The swashplate of a model-size helicopter has a ring that spins with the mast at 1,600 rpm, inside one that stands still. Please design the spinning ring. It tilts up to 13° about a plastic spherical bearing on the 12 mm mast; the centre of that bearing is the datum.

The spherical bearing's race is 22 mm across and 7 high and has to be pressed in. The still ring hangs on a ball bearing, 30 × 42 × 7, whose top face lies 7.5 mm below the datum. It must be held both ways, as the rods push and pull; a circlip for a 30 mm shaft, 1.5 thick, is in stock. The still ring's top lies 6 mm below the datum, round a 39 mm opening.

Four control links end in balls on M2 screws, level with the datum and 90° apart, with centres 23 mm from the axis. Each ball stands 5 mm off its seat, and its screw reaches 4 mm in. The rods load the ring with about 130 N up or down. 25 a year.

Two bearings must share one axis, so this is a turned part in 6061 aluminium, 21.7 mm high.

The head is 39 mm across and surrounds the datum. Its bore of 21.98 mm takes the race from above, down to a lip with a 20.5 mm opening. Four flats, 18 mm from the axis, put the balls on their 23 mm radius. The M2 threads go right through the 7 mm wall.

Below the head a spigot carries the ball bearing. At 30.015 mm it is a light press. A 33 mm shoulder touches only the inner ring from above, and the circlip in its 28.6 mm groove holds it from below, so neither push nor pull can shift it. The shoulder also keeps the head 2 mm above the still ring.

Inside the spigot the bore opens to 24.5 mm. The mast then has room when the ring tilts, and about 2 mm of wall is left at the groove. The flats are milled afterwards and their holes tapped in a jig.

CAD program (CadQuery, mm):

```python
"""Swash inner ring. Pressed into the 6806 up to its shoulder, m5, with a circlip beneath; the spherical bearing is pressed in from above."""

import cadquery as cq

BALL_FOOT = 5
SWASH_IN = 23
SWASH_FOOT = -14.5

flat = SWASH_IN - BALL_FOOT
bore, width = 30, 7  # 6806
groove, clip = 28.6, 1.5  # DIN 471: groove, thickness
seat = bore + 0.015
edge = 0.3  # outside corners and mouths broken

start, top = SWASH_FOOT - clip - 2.2, 3.5
clip_foot = SWASH_FOOT - clip - 0.1
shoulder = SWASH_FOOT + width

outer = [
    (seat / 2 - edge, start),
    (seat / 2, start + edge),
    (seat / 2, clip_foot - edge),
    (seat / 2 - edge, clip_foot),
    (groove / 2, clip_foot),
    (groove / 2, SWASH_FOOT),
    (seat / 2 - edge, SWASH_FOOT),
    (seat / 2, SWASH_FOOT + edge),
    (seat / 2, shoulder),
    (33 / 2 - edge, shoulder),
    (33 / 2, shoulder + edge),
    (33 / 2, -4),
    (39 / 2 - edge, -4),
    (39 / 2, -4 + edge),
    (39 / 2, top - edge),
    (39 / 2 - edge, top),
]
inner = [
    (24.5 / 2 + edge, start),
    (24.5 / 2, start + edge),
    (24.5 / 2, -6),
    (20.5 / 2, -6),
    (20.5 / 2, -3.5),
    (21.98 / 2, -3.5),
    (21.98 / 2, top - edge),
    (21.98 / 2 + edge, top),
]
ring = cq.Workplane("XZ").polyline(outer + inner[::-1]).close().revolve(360, (0, 0, 0), (0, 1, 0))

side = cq.Workplane("XY").box(10, 20, 8).translate((flat + 5, 0, 0))
tapped = cq.Workplane("YZ", origin=(flat, 0, 0)).circle(2 / 2).extrude(-7.2)
for k in range(4):
    ring = ring.cut(side.rotate((0, 0, 0), (0, 0, 1), 90 * k))
    ring = ring.cut(tapped.rotate((0, 0, 0), (0, 0, 1), 90 * k))

result = ring
```
